- One of the two flanges that close a leg of a robot's stand into an H. Each leg stands on the floor and carries a corner of the stand.
- It lies along the edge of a web 156 mm deep and 10 thick.
- Heights from the top of the foot plate: the leg starts at 0. The stand's upper rail lies against the inner flange from 1,512 to 1,752. The leg must not rise above the rail.
- The foot plate is 300 mm square, with anchor holes of 22 mm at ±125 mm from its middle both ways.
- Loads on a leg: 20 kN upright, and 6 kN crosswise at the rail, in the web's plane, when the robot hits its end stop. The stand should sway no more than 2 mm.
- Wet, dusty packing hall.
- 4,000 a year.

Sway decides this part, so the metal belongs far from the leg's middle. Flat bar of 180 x 12 mm, in weldable S235, puts 2,160 mm² on each edge of the web, with 168 mm between the two centres.

Taken as a free cantilever, the leg sees 6 kN × 1.51 m = 9.1 kN m. That is 54 kN in each flange, or 25 MPa. The top moves about 1 mm.

The width of 180 mm leaves 24 mm to the edges of the anchor holes, so their nuts can be reached. The length is 1,742 mm: the top ends 10 mm below the top of the rail, and the inner flange overlaps the rail by 230 mm for its welds.

Bar comes in this section, so the only work is a square saw cut at each end. There are no holes, and one piece serves every position.

The part in build123d (millimetres):

```python
"""Leg flange."""

import math
from collections import namedtuple
from functools import cache
from build123d import *

TABLE_HEIGHT = 1800
LEAD_IN = 1
STOCK = 3  # machining stock on castings
TABLE_PLATE = 28
LEG = 180
LEG_FLANGE = 12
LEG_DROP = 10
FOOT_PLATE = (300, 20)


def polar(radius, angle):
    return radius * math.cos(math.radians(angle)), radius * math.sin(math.radians(angle))


def rise(z):
    return Pos(0, 0, z)


def revolved(points):
    with BuildPart() as part:
        with BuildSketch(Plane.XZ):
            Polygon(*points, align=None)
        revolve(axis=Axis.Z)
    return part.part


def outline(points, radius=0):
    with BuildSketch() as sketch:
        add(Face(Wire.make_polygon(points)))
        if radius:
            fillet(sketch.vertices(), radius)
    return sketch.face()


def block(place, width, depth, z0, z1, radius=0):
    corners = [(-width / 2, -depth / 2), (width / 2, -depth / 2), (width / 2, depth / 2), (-width / 2, depth / 2)]
    return place * rise(z0) * Solid.extrude(outline(corners, radius), (0, 0, z1 - z0))


def cut(*solids):
    add(list(solids), mode=Mode.SUBTRACT)


Holes = namedtuple("Holes", "note places d depth thread thread_depth pitch reamed sink", defaults=(0, 0, 0, False, 0))
Seat = namedtuple("Seat", "note place d depth inner fit", defaults=(0, False))  # a bore with a floor from inner to d; with no depth, a faced ring
Pad = namedtuple("Pad", "note place width length depth radius", defaults=(0, 9))
Slot = namedtuple("Slot", "note place radius sweep width depth")  # curved about its place, so many degrees each side of -x


def curved_slot(radius, sweep, width):
    with BuildSketch() as sketch:
        SlotArc(Edge.make_three_point_arc(*(polar(radius, 180 + turn) for turn in (-sweep, 0, sweep))), width)
    return sketch.face()


def removed_by(feature):
    """The metal that a machined feature takes away."""
    if isinstance(feature, Slot):
        return [feature.place * rise(-feature.depth) * Solid.extrude(curved_slot(feature.radius, feature.sweep, feature.width), (0, 0, feature.depth + 1))]
    if isinstance(feature, Pad):
        return [block(feature.place, feature.width, feature.length, -feature.depth, STOCK + 1, feature.radius)]
    r = feature.d / 2
    if isinstance(feature, Seat):
        mouth = [(r, -LEAD_IN), (r + LEAD_IN + 0.5, 0.5), (r + LEAD_IN + 0.5, STOCK + 1)] if feature.fit else [(r, STOCK + 1)]
        return [feature.place * revolved([(0, -feature.depth), (r, -feature.depth), *mouth, (0, STOCK + 1)])]
    mouth = [(r, -feature.thread_depth), (feature.thread / 2, -feature.thread_depth), (feature.thread / 2, 0.5)] if feature.thread else [(r, 0.5)]
    if feature.sink:
        mouth = [(r, r - feature.sink / 2), (feature.sink / 2 + 0.5, 0.5)]
    hole = revolved([(0, -feature.depth - 0.6 * r), (r, -feature.depth), *mouth, (0, 0.5)])
    return [place * hole for place in feature.places]


def machine(features):
    for feature in features:
        if not isinstance(feature, Holes):
            cut(*removed_by(feature))
    if holes := [solid for feature in features if isinstance(feature, Holes) for solid in removed_by(feature)]:
        cut(*holes)


def rectangle(width, length, radius=0):
    return outline([(-width / 2, -length / 2), (width / 2, -length / 2), (width / 2, length / 2), (-width / 2, length / 2)], radius)


Section = namedtuple("Section", "width height wall length holes", defaults=((),))  # without a wall it is a flat bar
LEG_HEIGHT = TABLE_HEIGHT - TABLE_PLATE - LEG_DROP - FOOT_PLATE[1]
FLANGE_BAR = Section(LEG, LEG_FLANGE, 0, LEG_HEIGHT)


def sawn(s):
    with BuildPart() as part:
        with BuildSketch():
            add(rectangle(s.width, s.height, 1.5 * s.wall))
            if s.wall:
                RectangleRounded(s.width - 2 * s.wall, s.height - 2 * s.wall, 0.5 * s.wall, mode=Mode.SUBTRACT)
        extrude(amount=s.length)
        machine(s.holes)
    return part.part


@cache
def make_leg_flange():
    return sawn(FLANGE_BAR)


result = make_leg_flange()
```
